On a lifting arm, two parallel links end at an elbow. This side plate, one of a pair 110 mm apart, joins the link pins to an upright bearing housing.

From the lower pin: the upper pin is 170 straight above, and both are 30 mm in diameter with 44 mm caps outside. The housing is 110 in diameter, its axis 170 in front, and it reaches from 63 below to 77 above. It fits exactly between the plates. A tie bar joins the pair halfway between the pins, with an M10 screw through each plate. Below, bolt heads circle the housing's axis out to a radius of 88, with their tops 55 below the lower pin.

The housing carries 2.1 kN downward and a moment of 2.3 kN m in whichever direction the forearm points. Both pins go in from the same side. 240 a year.

With the forearm straight out, the moment about the pins is 2.3 + 2.1 x 0.17 = 2.7 kN m. Over 170 that makes 16 kN of push and pull, half in each plate. An L suits this: an upright 114 wide for the pins and a nose 120 high along the housing.

In 12 mm S235 the nose sees most with the forearm about 60 degrees off straight out. The plate on that side then takes 2.3 x sin 60 / 0.122 + 2.1 / 2 = 17.4 kN down, 114 from its root, and half of 2.3 x cos 60 as a moment. Together that is 2.56 kN m at the root, or 89 MPa against a yield of 235. The nose ends 1 mm past the housing and stops short of its ends, which leaves room for the welds. Its lower edge lies at 52, so the circling bolt heads pass 3 mm below.

The plate is laser cut, and its pin holes are drilled and reamed in line after welding. One drawing serves both sides: the chamfer of each pin hole ends up facing the side from which the pins come. An 11 mm hole takes the tie bar's screw.

The part in build123d (millimetres):

```python
"""Elbow cheek."""

from build123d import *

CLEAR = {3: 3.4, 4: 4.5, 5: 5.5, 6: 6.6, 8: 9, 10: 11, 12: 13.5, 16: 17.5}
LEAD_IN = 1
LINK_PITCH = 170
CHEEK_T = 12
PIN_D = 30
ELBOW_OUT, ELBOW_BACK, ELBOW_FRONT, ELBOW_TOP, ELBOW_UNDER, ELBOW_NOSE_H, ELBOW_R = 170, 58, 56, 208, 52, 68, 20
SWIVEL_D = 110

nose = ELBOW_OUT + SWIVEL_D / 2 + 1
with BuildPart() as piece:
    with BuildSketch() as outline:
        Polygon((-ELBOW_BACK, -ELBOW_UNDER), (nose, -ELBOW_UNDER), (nose, ELBOW_NOSE_H), (ELBOW_FRONT, ELBOW_NOSE_H), (ELBOW_FRONT, ELBOW_TOP), (-ELBOW_BACK, ELBOW_TOP), align=None)
        fillet([v for v in outline.vertices() if v.X < nose - 1], ELBOW_R)
        fillet(outline.vertices().group_by(Axis.X)[-1], 3)
    extrude(amount=CHEEK_T)
    with Locations((0, 0), (0, LINK_PITCH)):
        Hole(PIN_D / 2)
    chamfer([e for e in piece.edges().group_by(Axis.Z)[-1] if e.is_closed], LEAD_IN)
    with Locations((0, LINK_PITCH / 2)):
        Hole(CLEAR[10] / 2)

result = piece.part
```
